- Lid over the electronics of a mobile display robot, and the surface visitors see under its screen. 200 a year.
- Rests on a seal round the rim of a skirt, 766 by 528 mm in plan with corners of radius 75 mm. The rim is level over the middle 404 mm of the width and falls by 36 mm over the last 62 mm at each long side.
- A steel upright passes through the lid, from 317 to 367 mm behind the middle; across, from 31.5 mm on the near side to 8.5 mm on the far side. It stays in place when the lid comes off: the lid slides 70 mm forward and then lifts.
- A casing, 66 mm square, surrounds the upright from 315 mm back and begins 1 mm above the lid.
- A 10 mm rod stands 361 mm ahead, 1.5 mm to the near side, and is taken out first.
- Two ribs and four hooks, parts of their own, are welded to the lid's underside. The ribs are hat sections, 380 mm long and 18 mm deep; they run across, 130 mm ahead of the middle and 130 mm behind. The hooks sit under the long sides, 200 mm ahead and 200 mm behind, and catch under a flat ring in the skirt; they come free once the lid has slid its 70 mm.
- A hand may press anywhere with 100 N.

The rim is straight from front to rear, so the lid needs only two long bends of 30 degrees. That suits 1.5 mm sheet steel, laser cut and folded, with an inner radius of 3 mm. The blank's corners are cut so that, once folded, they follow the 75 mm radius in plan.

An upright that stays in place rules out a closed hole. I cut a notch, 44 mm wide, that is open to the rear. It begins 1.2 mm ahead of the upright. After 70 mm of travel the lid's rear edge is 313 mm back, 2 mm clear of the casing, and it can lift. The casing above hides almost all of the notch.

The rod gets a plain 11 mm hole. With the rod in place the lid can't slide and its hooks stay caught, so the rod also serves as the lock.

The wide flat middle would drum and dent under a hand, and so it needs the two ribs underneath. They are parts of their own and not in this program.

CAD program (CadQuery, mm):

```python
"""Deck top, the lid, where it lies on the robot: front at -x, near side at -y, and z = 0 on the floor, 381.5 mm below its top."""

import math
import cadquery as cq

SHEET = 1.5
CLEAR = {3: 3.4, 4: 4.5, 5: 5.5, 6: 6.6, 8: 9, 10: 11}  # clearance holes
LENGTH = 766
WIDTH = 528
CORNER = 75
FLANK = WIDTH / 2
DECK_LOW = 313.5
DECK_TOP = 381.5
BEVEL_W, BEVEL_H, BEVEL_R = 62, 36, 3
LID_ROOM = 1.2
TUBE = 30
RAIL_FRONT = -376
PAD_SQUEEZED = 2.5
COLUMN = 66
SPINE_X = 317
SPINE_T = 25
SPINE_BACK = -COLUMN / 2 + SHEET
SPINE_FACE = SPINE_BACK + SPINE_T
DOUBLER_T = 15
GLASS_T = 5
GLASS_Y = SPINE_FACE + PAD_SQUEEZED
STAY_X, STAY_Y, STAY_D = RAIL_FRONT + TUBE / 2, GLASS_Y + GLASS_T / 2, 10


def plan(inset=0.0):
    """The outline of lid and skirt from above."""
    return cq.Sketch().rect(LENGTH - 2 * inset, WIDTH - 2 * inset).vertices().fillet(CORNER - inset)


def under_deck(drop):
    """All that lies more than drop under the deck's outer face."""
    slope = math.atan2(BEVEL_H, BEVEL_W)
    y, z = FLANK - BEVEL_W - drop * math.tan(slope / 2), DECK_TOP - drop
    eaves = [(y + 2 * BEVEL_W, 0), (y + 2 * BEVEL_W, z - 2 * BEVEL_H), (y, z)]
    room = (
        cq.Workplane("YZ", origin=(-LENGTH, 0, 0))
        .polyline(eaves + [(-a, b) for a, b in reversed(eaves)])
        .close()
        .extrude(2 * LENGTH)
        .edges("|X")
        .edges(">Z")
        .fillet(max(BEVEL_R + SHEET - drop, 1))
    )
    outline = cq.Workplane("XY", origin=(0, 0, DECK_LOW)).placeSketch(plan()).extrude(DECK_TOP)
    return room.intersect(outline)


skin = [f for f in under_deck(0).faces().vals() if f.normalAt().z > 0.5]
deck = cq.Workplane("XY")
for face in skin:
    deck = deck.union(cq.Workplane(obj=face.thicken(-SHEET)))

# the upright's notch, open to the rear, and the rod's hole
notch = (
    cq.Workplane("XY", origin=(SPINE_X - LID_ROOM, SPINE_BACK - LID_ROOM, DECK_TOP))
    .rect(2 * COLUMN, SPINE_T + DOUBLER_T + 4, centered=False)
    .extrude(-SHEET)
    .edges("|Z")
    .fillet(1)
)
rod_hole = (
    cq.Workplane("XY", origin=(STAY_X, STAY_Y, DECK_TOP))
    .circle(CLEAR[STAY_D] / 2)
    .extrude(-SHEET)
)

result = deck.cut(notch).cut(rod_hole)
```
